Close the assembly hole of a small gear housing.
- The hole is 27.5 mm in diameter through a 6.35 mm aluminium wall, with a seat 31.2 mm wide and 1 mm deep on the outside.
- A gear turns inside at up to 6,000 rpm. Its nearest point is 11.7 mm in from the wall's outer face, and nothing may touch it.
- An M3 set screw comes through the wall from the side, 3.6 mm in from the outer face.
- Students must be able to pull the closure out without damage and to add grease without removing it.
- Nothing may stand out from the housing's face.
- It carries no load except vibration. Two are made a year.

The danger is pushing the plug into the gear, so a flange sets its depth. The flange is 31 mm across and 1 mm thick, and drops flush into the seat. The body ends 10.5 mm in, about 1.2 mm short of the gear.

A 27.4 mm body slides into the 27.5 mm hole, helped by a 0.5 mm chamfer. The set screw enters a groove from 2 to 5.2 mm deep along the body, cut down to 25.4 mm diameter. The screw therefore blocks the plug's way out instead of relying on friction. A 6 mm hole through the middle takes a hook for pulling and the nozzle for grease.

Everything is round about one axis, so it is turned, grooved, drilled and parted off from acetal rod in one chucking. Acetal won't scratch the bore.

CAD program (build123d, mm):

```python
"""Box plug. Closes the hole through which a mitre gear goes into the housing. Its flange stops it short of the gears; a set screw in its groove keeps it."""

from build123d import *

UP = (0, 0, 1)
BOX_BORE = 27.5
BOX_PLUG_D, BOX_PLUG_L, BOX_PLUG_PULL, BOX_PLUG_FLANGE, BOX_PLUG_GROOVE = BOX_BORE - 0.1, 10.5, 6, (31, 1), (2, 5.2, 25.4)  # the hole takes a hook, and grease
BASE = (Align.CENTER, Align.CENTER, Align.MIN)
CUT = Mode.SUBTRACT


def bosses(points, way, d, length, mode=Mode.ADD):
    with Locations(*[Plane(point, z_dir=way) for point in points]):
        Cylinder(d / 2, length, align=BASE, mode=mode)


def holes(points, way, d, depth):
    bosses(points, way, d, depth, CUT)


def turned(*profile, mode=Mode.ADD):
    """Revolves a polygon of (radius, z) about z."""
    revolve(Face(Wire.make_polygon([(r, 0, z) for r, z in profile])), Axis.Z, mode=mode)


LEAD_IN = 0.5

near, far, core = BOX_PLUG_GROOVE
with BuildPart() as plug:
    Cylinder(BOX_PLUG_D / 2, BOX_PLUG_L, align=BASE)
    chamfer(plug.edges().group_by(Axis.Z)[-1], LEAD_IN)
    bosses([(0, 0, 0)], UP, *BOX_PLUG_FLANGE)
    turned((core / 2, near), (BOX_BORE / 2, near), (BOX_BORE / 2, far), (core / 2, far), mode=CUT)
    holes([(0, 0, 0)], UP, BOX_PLUG_PULL, BOX_PLUG_L)

result = plug.part
```
